- Carries a pneumatic piston and pushes a steel rack to a precise stop with its rear tip. Two per unit, 400 a year.
- Datum: the rear tip; distances run forward along the axis, with the rod fully in.
- Plain bushes, 8 mm bore and 6 mm long, centred at 34.8 and 74 mm.
- Piston hub, 8 mm bore, from 42.6 to 46.6 mm. It pushes toward the tip with up to 352 N and slides on from the front with an O-ring inside.
- A clamping plate grips the rod from 82.3 to 92 mm, and must be able to shift 3.3 mm either way.
- Lip seals with a free bore of 7.5 mm slide over both ends at assembly.
- Loads: up to 705 N at the tip, when this rod alone meets resistance; 4.8 Nm of bending between plate and front bush.
- Dry air, light dust outside.

A tip that strikes steel and a surface that runs in bushes and seals both ask for hardness. The rod is turned from stainless steel 420, hardened and ground to 7.97 mm. Bending is 4,750 / (π x 7.97³ / 32) = 96 MPa, low for this steel.

It is 93.4 mm long and stands 1.4 mm out of the plate at the middle setting.

Two circlip grooves, 7.6 mm across, hold the piston without a thread. The rear one takes the thrust on a shoulder of 4.5 mm², or 78 MPa at 352 N. The piston's O-ring has to cross only the front groove, whose edges are rounded after grinding.

Both ends taper at 20° to 7.4 mm. That is less than the seals' free bore, so the lips slide on without a fitting sleeve. The tip has a small centre hole.

CAD program (CadQuery, mm):

```python
"""Rod. Hardened, since its rear end strikes a rack. Both ends taper to less than the seals' lips.

Z starts at the front end and runs to the rear tip, against the brief's distances.
"""

from math import radians, tan
import cadquery as cq

LEAD_ANGLE = 20  # lead-in for seals
LEAD_SLOPE = tan(radians(LEAD_ANGLE))
HOST_PINION_R = 9.4
HOST_SWING, SETTING_ANGLE = 190, 20
HALF_SWING = round(radians(HOST_SWING / 2) * HOST_PINION_R, 1)
SETTING = round(radians(SETTING_ANGLE) * HOST_PINION_R, 1)  # one rod goes in by this much, the other out
RACK_CLEARANCE = 1  # so the host ends its swing on its own stop
STROKE = HALF_SWING + 2 * SETTING + RACK_CLEARANCE
GAP = 13
RETREAT = STROKE - GAP
ROD_D = 8
BODY_L = 49.2
BORE_DEPTH = 29.7
HOME_DEPTH = 1
COVER_T = 11.3
HOST_X = BODY_L + COVER_T
PLATE_T = 10.5
PLATE_X = -GAP - PLATE_T
NOSE_L = 6.8
HUB_L = 4
PISTON_X = BODY_L - BORE_DEPTH - HOME_DEPTH + RETREAT
HUB_X = PISTON_X - NOSE_L
ROD_PROUD, TIP_PROUD = 1.4, 8  # out of the plate and out of the cover
ROD_X = PLATE_X - ROD_PROUD
ROD_L = HOST_X + TIP_PROUD - ROD_X
ROD_PLAY = 0.03  # in the bushes and in the plate's H7 seats
ROD_LEAD = 0.8
CENTRE_DEPTH, CENTRE_CONE = 1.5, 60  # centre hole in the tip
CLIP_GROOVE_D = 7.6
CLIP_GROOVE_W = 0.9
HUB_AT = HUB_X - ROD_X
CLIP_GROOVES_AT = (HUB_AT - CLIP_GROOVE_W, HUB_AT + HUB_L)

shaft = ROD_D - ROD_PLAY
end = shaft - 2 * ROD_LEAD * LEAD_SLOPE
rod = (
    cq.Workplane("XZ")
    .polyline([
        (0, 0),
        (end / 2, 0),
        (shaft / 2, ROD_LEAD),
        (shaft / 2, ROD_L - ROD_LEAD),
        (end / 2, ROD_L),
        (CENTRE_DEPTH * tan(radians(CENTRE_CONE / 2)), ROD_L),
        (0, ROD_L - CENTRE_DEPTH),
    ])
    .close()
    .revolve(360, (0, 0, 0), (0, 1, 0))
)
# The piston's O-ring crosses the front groove only, whose edges are rounded after grinding
for z in CLIP_GROOVES_AT:
    groove = (
        cq.Workplane("XY", origin=(0, 0, z))
        .circle(ROD_D / 2)
        .circle(CLIP_GROOVE_D / 2)
        .extrude(CLIP_GROOVE_W)
    )
    rod = rod.cut(groove)

result = rod
```
